Please design the nose of an inspection snake robot. It protects a camera and closes the electronics behind it; we build five a year.

Measure from the centre of its rear face, x forward. There it meets an oval plate, 59 wide in y, 70 in z and 3 thick, with four 5.4 mm pegs, 1.5 long, at y ±22, z ±14. An M3 × 12 screw comes through each. A board, 28 × 50, stands 2 mm ahead of the plate, and its plugs reach x = 11.6. Leave room for leads to lie in loops before them.

The camera is a cylinder, 44 across and 36 long, with its lights in the front face and two M3 threads in its back at z ±14. A microphone, 6 across and 2.7 thick, must hear the outside. A pair of 1.6 mm service wires has to come out through the wall. The nose pushes into rubble and dry dust, and may carry 50 g more.

The camera is the heaviest thing inside and takes the knocks, so it sits in a close bore, 44.3 mm wide, against a bulkhead. Two screws through the 2.5 mm bulkhead hold it from behind. It stands 3 mm out of the nose, clear of the rim, so the shell doesn't shade its lights.

The bulkhead begins at x = 16.5. The board's plugs end at 11.6, which leaves 4.9 mm for looped leads. The nose can then be drawn off before anything is unplugged.

Outside, the oval narrows to a round nose 55 mm across with a 4.5 mm edge radius, so that it rides over rubble. Four bosses hold nuts in side slots. The microphone lies in an outward-facing seat in the side. The service wires push into a 1.4 mm slit, which grips them. It is only 3.2 mm long, so the two wires lie against the plate, which closes its rear end, and their 4.0 mm² nearly fills its 4.3 mm². With the wires' middle 8 mm ahead of the plate, 6.4 mm of slit would stay open behind them and let dust in to the board. Lead them in front of the board and round its end, where nearly 7 mm is free up to the wall. They leave the slit rearward when the nose is drawn off.

For five a year it is printed in resin, nose up, so that support marks fall only inside.

The part in build123d (millimetres):

```python
"""Head shell. The origin lies on the axis of the joint behind it: the centre of the rear face is at x = 47 (YOKE_FACE)."""

from functools import cache
from build123d import *

PITCH = 110  # joint to joint
BODY_R = 35
PLAY = 0.25  # round a part that lies in a printed pocket, and round spigots that must go in together
SNUG = 0.15  # on a printed pilot or pocket that locates, each side
LEAD_IN = 0.4
M3_CLEAR = 3.4
NUT_AF = 5.5
NUT_H = 2.4
NUT_PLAY = 0.3
NUT_DEPTH = 5.8  # from the face of a boss to its nut
WIRE_D = 1.6
REAR = -63
WALL, END_WALL = 2.4, 2  # of head and tail
SCREW_DEPTH = 10.5
SPIGOT_D, SPIGOT_L = 5.4, 1.5
YOKE_FACE = PITCH + REAR
HEAD_ROWS = [(YOKE_FACE, 29.5, BODY_R), (58, 29.5, 34), (72, 28.8, 31.5), (84, 28, 28.8), (93, 27.5, 27.5)]  # x, half height (along y), half width (along z)
NOSE_X, NOSE_FILLET = 99, 4.5
HEAD_SCREW_AT, HEAD_BOSS_D = (22, 14), 9.5
CAMERA_D = 44
CAMERA_BACK = 66
CAMERA_SCREW_Z = 14
BULKHEAD_T, BULKHEAD_HOLE = 2.5, 16
MIC_D, MIC_H, MIC_X = 6, 2.7, 56
SERVICE_X, SERVICE_ANGLE, SERVICE_SLIT = YOKE_FACE + WIRE_D, -10, 1.4  # the middle of the two wires, which lie against the plate
FORE = (1, 0, 0)
ON_FLOOR = (Align.CENTER, Align.CENTER, Align.MIN)
HEAD_SCREWS = [(i * HEAD_SCREW_AT[0], j * HEAD_SCREW_AT[1]) for i in (1, -1) for j in (1, -1)]
HEAD_NUTS = [Plane((YOKE_FACE + NUT_DEPTH, y, z), (0, -y, 0), FORE) for y, z in HEAD_SCREWS]


def across(x):
    """The plane across the body at x; its own axes are y and z."""
    return Plane.YZ.offset(x)


def looking_back(x):
    """The same plane, facing the tail."""
    return Plane((x, 0, 0), x_dir=(0, 1, 0), z_dir=(-1, 0, 0))


def round_body(angle, radius):
    """A plane that faces outward at that radius, turned about the body from z toward -y; its own x runs along the body."""
    return Plane.XY.rotated((angle, 0, 0)).offset(radius)


def spigot_seat(depth):
    """Cuts, at the current places, the seat of a spigot and the screw's hole under it."""
    CounterSinkHole(SPIGOT_D / 2 + PLAY, SPIGOT_D / 2 + PLAY + 0.3, SPIGOT_L + 0.3, 90)
    Hole(M3_CLEAR / 2, depth)


@cache
def nut_slot(reach, height=NUT_H):
    """The room of an M3 nut that slides in along x."""
    with BuildPart() as slot:
        with BuildSketch():
            RegularPolygon(NUT_AF / 2 + SNUG, 6, major_radius=False)
            Rectangle(reach, NUT_AF + 2 * SNUG, align=(Align.MIN, Align.CENTER))
        extrude(amount=height + NUT_PLAY)
    return slot.part


def head_body(rows, wall=0.0):
    with BuildPart(mode=Mode.PRIVATE) as body:
        for x, half_height, half_width in rows:
            with BuildSketch(across(x)):
                Ellipse(half_height - wall, half_width - wall)
        loft()
    return body.part


bulkhead = CAMERA_BACK - BULKHEAD_T
nose_root, nose_r, _ = HEAD_ROWS[-1]
outside, room = head_body(HEAD_ROWS), head_body(HEAD_ROWS[:3], WALL)
mic_seat, slot = HEAD_ROWS[0][1] - MIC_H - 0.3, nut_slot(HEAD_BOSS_D / 2 + 0.5)
with BuildPart() as shell:
    with BuildSketch(across(nose_root)):
        Circle(nose_r)
    extrude(amount=NOSE_X - nose_root)
    fillet(shell.edges().sort_by(Axis.X)[-1], NOSE_FILLET)
    add(outside)
    # Room for the board behind the bulkhead, less four bosses and the microphone's pad
    with BuildPart(mode=Mode.SUBTRACT):
        add(room)
        split(bisect_by=across(bulkhead), keep=Keep.BOTTOM)
        with Locations(across(YOKE_FACE)), Locations(*HEAD_SCREWS):
            Cylinder(HEAD_BOSS_D / 2, bulkhead - YOKE_FACE, align=ON_FLOOR, mode=Mode.SUBTRACT)
        with Locations(round_body(-90, mic_seat - END_WALL)), Locations((MIC_X, 0)):
            Cylinder(MIC_D / 2 + END_WALL, 2 * WALL, align=ON_FLOOR, mode=Mode.SUBTRACT)
    with Locations(across(NOSE_X)):
        CounterSinkHole(CAMERA_D / 2 + SNUG, CAMERA_D / 2 + SNUG + LEAD_IN, NOSE_X - CAMERA_BACK, 90)
    with Locations(across(CAMERA_BACK)):
        Hole(BULKHEAD_HOLE / 2, BULKHEAD_T)
        with Locations((0, CAMERA_SCREW_Z), (0, -CAMERA_SCREW_Z)):
            Hole(M3_CLEAR / 2, BULKHEAD_T)
    with Locations(looking_back(YOKE_FACE)), Locations(*HEAD_SCREWS):
        spigot_seat(SCREW_DEPTH)
    with Locations(*HEAD_NUTS):
        add(slot, mode=Mode.SUBTRACT)
    with Locations(round_body(-90, mic_seat)), Locations((MIC_X, 0)):
        Cylinder(MIC_D / 2 + SNUG, 2 * WALL, align=ON_FLOOR, mode=Mode.SUBTRACT)
        Hole(MIC_D / 2 - 1, END_WALL + 1)
    # The service wires are pushed into a slit, which grips them; they fill its length, and the plate closes its rear end
    with BuildSketch(round_body(SERVICE_ANGLE, BODY_R - 2 * WALL)):
        with Locations((YOKE_FACE, 0)):
            SlotOverall(2 * (SERVICE_X + WIRE_D - YOKE_FACE), SERVICE_SLIT)
    extrude(amount=3 * WALL, mode=Mode.SUBTRACT)

result = shell.part
```
